Every LC port of our fibre cassette ships closed, and the technician pulls the plug by hand. Please design that plug.

Datum: the port's mouth, on the ferrule's axis.

- The mouth is 4.88 mm wide. It runs from 2.4 mm below the axis to 4.5 above, which slopes down to 3.5 within 2.5 mm. A lever slot, 2.8 mm wide, goes on up to 4.75.
- The port narrows to 4.65 mm at its floor, 13.5 mm deep.
- From the floor a round boss, 2.95 mm across, stands up to 10.4 mm below the mouth. It holds the alignment sleeve, which must stay clean.
- Neighbouring ports are 6.25 mm away sideways and 11.7 mm in height. The wall between the two ports of a pair is cut back by 1.5 mm.

It must stay in during transport, come out with two fingers, and go back in many times. Nothing may touch the sleeve. 96,000 a year.

The sleeve is what must stay clean, so the plug seals there and only covers the mouth. A tube reaches 12 mm in and slips 1.6 mm over the boss. Its bore is about 2.9 mm at that place, a few hundredths under the boss, and a small lead-in starts it. The tube is 4.55 mm outside, so it clears the port.

LDPE is soft enough to stretch over the boss and does not scratch it. Two thin ribs on the shank press about 0.04 mm a side into the port's walls. That friction holds the plug, with no catch to break.

A flange of 5.7 x 7.8 mm covers the mouth and the lever slot, and leaves 0.55 mm to the next plug, over the cut-back wall. The 5 mm knob stands 5.2 mm out for two fingers.

It is injection moulded, parted along its axis so that the knob draws. One slide cores the tube.

The model, in FreeCAD:

```python
"""LC dust plug. z = 0 at the mouth of the LC port. The flange covers the mouth, the tube seals on the sleeve's boss; it and two ribs hold by friction."""

from math import radians, tan
import FreeCAD as App
import Part
from FreeCAD import Vector

DRAFT = 0.5  # on the mouldings
LC_L = 14.5
LC_MID = 1.25  # from the ferrules to the middle of the body, on the latch side
LC_PORT = 4.69
LC_GUIDE_L = 7
LC_RAIL_Y = 3.45
DUST_KNOB_D, DUST_OUT = 5, 5.2
DUST_DEPTH, DUST_TUBE, DUST_BORE, DUST_SHANK, DUST_FLANGE = 12, 4.55, 2.92, 4, (5.7, 7.8)


def rod(d, z):
    """A cylinder about the z axis, between two values of z."""
    return Part.makeCylinder(d / 2, z[1] - z[0], Vector(0, 0, z[0]))


def polygon(profile, y=0):
    """A face from a profile of (x, z), at a value of y."""
    points = [Vector(x, y, z) for x, z in profile]
    return Part.Face(Part.makePolygon(points + points[:1]))


def turned(profile):
    """A profile of (radius, z), revolved about z."""
    return polygon(profile).revolve(Vector(0, 0, 0), Vector(0, 0, 1), 360)


def port_width(z):
    """Width of the LC port with its draft. Here z runs out from the adapter's middle, LC_L behind the mouth. Within the standard's 4.65 to 4.75 where it guides an LC connector"""
    return LC_PORT + 2 * (z - LC_GUIDE_L / 2) * tan(radians(DRAFT))


mouth, bore = port_width(LC_L), DUST_BORE / 2

shank_height = mouth / 2 + LC_RAIL_Y - 0.1


def section(z):
    """Outline of the shank at z, with its draft. The corners keep their centres."""
    r = 0.6 + z * tan(radians(DRAFT))
    x = (mouth - 0.1) / 2 - 0.6
    bottom = 0.05 - mouth / 2 + 0.6
    top = bottom + shank_height - 1.2
    centres = [(x, top), (-x, top), (-x, bottom), (x, bottom)]
    arcs = [
        Part.makeCircle(r, Vector(cx, cy, z), Vector(0, 0, 1), 90 * i, 90 * i + 90)
        for i, (cx, cy) in enumerate(centres)
    ]
    edges = []
    for arc, following in zip(arcs, arcs[1:] + arcs[:1]):
        start = arc.valueAt(arc.LastParameter)
        end = following.valueAt(following.FirstParameter)
        edges += [arc, Part.makeLine(start, end)]
    return Part.Wire(edges)


shank = Part.makeLoft([section(-DUST_SHANK), section(0)], True, True)

ribs = polygon([
    (-mouth / 2 - 0.04, 0),
    (mouth / 2 + 0.04, 0),
    (mouth / 2 + 0.02, 1 - DUST_SHANK),
    (DUST_TUBE / 2, -DUST_SHANK),
    (-DUST_TUBE / 2, -DUST_SHANK),
    (-mouth / 2 - 0.02, 1 - DUST_SHANK),
], -0.3).extrude(Vector(0, 0.6, 0))

flange = Part.makeBox(*DUST_FLANGE, 0.8, Vector(-DUST_FLANGE[0] / 2, LC_MID - DUST_FLANGE[1] / 2, 0))

knob = rod(DUST_KNOB_D, (DUST_OUT - 1.6, DUST_OUT))
knob = knob.makeFillet(1, [e for e in knob.Edges if e.BoundBox.ZMin > DUST_OUT - 0.1])

plug = shank.fuse(ribs).removeSplitter()
for part in (
    rod(DUST_TUBE, (-DUST_DEPTH, 0)),
    flange,
    rod(2.6, (0, DUST_OUT)),
    knob,
):
    plug = plug.fuse(part).removeSplitter()
plug = plug.cut(
    turned([(0, -DUST_DEPTH), (bore + 0.1, -DUST_DEPTH), (bore, 0.2 - DUST_DEPTH), (bore - 0.1, -0.5), (0, -0.5)])
)

result = plug
Part.show(result)
```
